We need 50 a year of the tie that braces two neighbouring legs of a scanner's welded floor stand.

- The legs are 50 mm square. Their facing sides are 1,065 mm apart, and the tie's centre line runs 145 mm above the floor.
- A wire cable tray crosses on top, its underside 170 mm above the floor. One M6 screw from above holds it, on the centre line, 498.5 mm from the tie's middle toward the front leg. The tray and its cables weigh under 10 kg.
- If the scanner jams, the drive pushes the stand lengthwise with 3 kN. This tie's share is a bending moment of about 160 N m at each end.
- Nobody can reach inside the joint once the stand is welded. The floor is wiped down wet.

The legs and the tray fix the length and the top face, so I use the legs' own section: S235 square tube, 50 × 3 mm, sawn square to 1,065 mm and welded at both ends. Its section modulus is about 7,900 mm³, so 160 N m gives 20 MPa, and only slightly more at the tray's hole.

A 3 mm wall is thin for an M6 thread and a nut cannot be held inside, so the hole is made for a blind rivet nut: 9 mm, countersunk to 11 mm so that its head lies flush under the tray. It is drilled after welding, 34 mm from the leg's face.

The legs close both ends. An 8 mm vent in the middle of the underside lets hot air out while the paint cures, and water does not run into it.

The model, in build123d:

```python
"""Front long member."""

from itertools import product as grid
from build123d import *

UP = (0, 0, 1)
DOWN = (0, 0, -1)
HANGING = (Align.CENTER, Align.CENTER, Align.MAX)
CUT = Mode.SUBTRACT
RIVET_NUT, RIVET_NUT_HEAD, RIVET_NUT_NECK = {5: (7, 12), 6: (9, 13.5)}, 1, 6  # diameter and length as set, by thread


def pair(half, middle=0):
    return (middle - half, middle + half)


def seats(way, xs, ys, zs):
    """Places of fasteners on a grid; way is the side on which their heads lie."""
    rows = [v if isinstance(v, (tuple, list)) else (v,) for v in (xs, ys, zs)]
    return [Location(Plane(origin=p, z_dir=way)) for p in grid(*rows)]


def lifted(places, height):
    return [p * Pos(Z=height) for p in places]


TUBE, TUBE_WALL, TUBE_R = 50, 3, 5
PORTAL_PITCH, LEG_Y = 1115, 230
TIE_Z = 145
LONG_L = PORTAL_PITCH - TUBE
VENT_D = 8  # vents of the closed tubes
TRAY_X = -1056
TRAY_WIRE = 4
LONG_MEMBERS = [Pos(x, y, TIE_Z) * Rot(Z=180 * (x > 0)) for x, y in grid(pair(PORTAL_PITCH / 2), pair(LEG_Y))]
TRAY_SCREWS = seats(UP, TRAY_X, pair(LEG_Y), TIE_Z + TUBE / 2 + TRAY_WIRE)
TRAY_NUTS = lifted(TRAY_SCREWS, -TRAY_WIRE)


def seen_from(origin, places):
    """Places of the product in the coordinates of the piece that stands at origin."""
    return [origin.inverse() * p for p in places]


def prism(sketch, plane, start, end, mode=Mode.ADD):
    extrude(plane.offset(start) * sketch, amount=end - start, dir=plane.z_dir, mode=mode)


def drill(places, d, below, above=0):
    """Holes on the axes of fasteners, from above their seats to below them."""
    with Locations(*[p * Pos(Z=above) for p in places]):
        Cylinder(d / 2, above + below, align=HANGING, mode=CUT)


def rivet_nut_holes(places, m):
    d = RIVET_NUT[m][0]
    drill(places, d, RIVET_NUT_NECK)
    with Locations(*places):
        Cone(d / 2, d / 2 + RIVET_NUT_HEAD, RIVET_NUT_HEAD, align=HANGING, mode=CUT)


def square_tube(size, wall, r):
    with BuildSketch() as s:
        RectangleRounded(size, size, r)
        RectangleRounded(size - 2 * wall, size - 2 * wall, r - wall, mode=CUT)
    return s.sketch


tray = True

with BuildPart() as p:
    prism(square_tube(TUBE, TUBE_WALL, TUBE_R), Plane.YZ, *pair(LONG_L / 2))
    drill(seats(DOWN, 0, 0, -TUBE / 2), VENT_D, 2 * TUBE_WALL)
    if tray:
        rivet_nut_holes(seen_from(LONG_MEMBERS[0], TRAY_NUTS[:1]), 6)

result = p.part
```
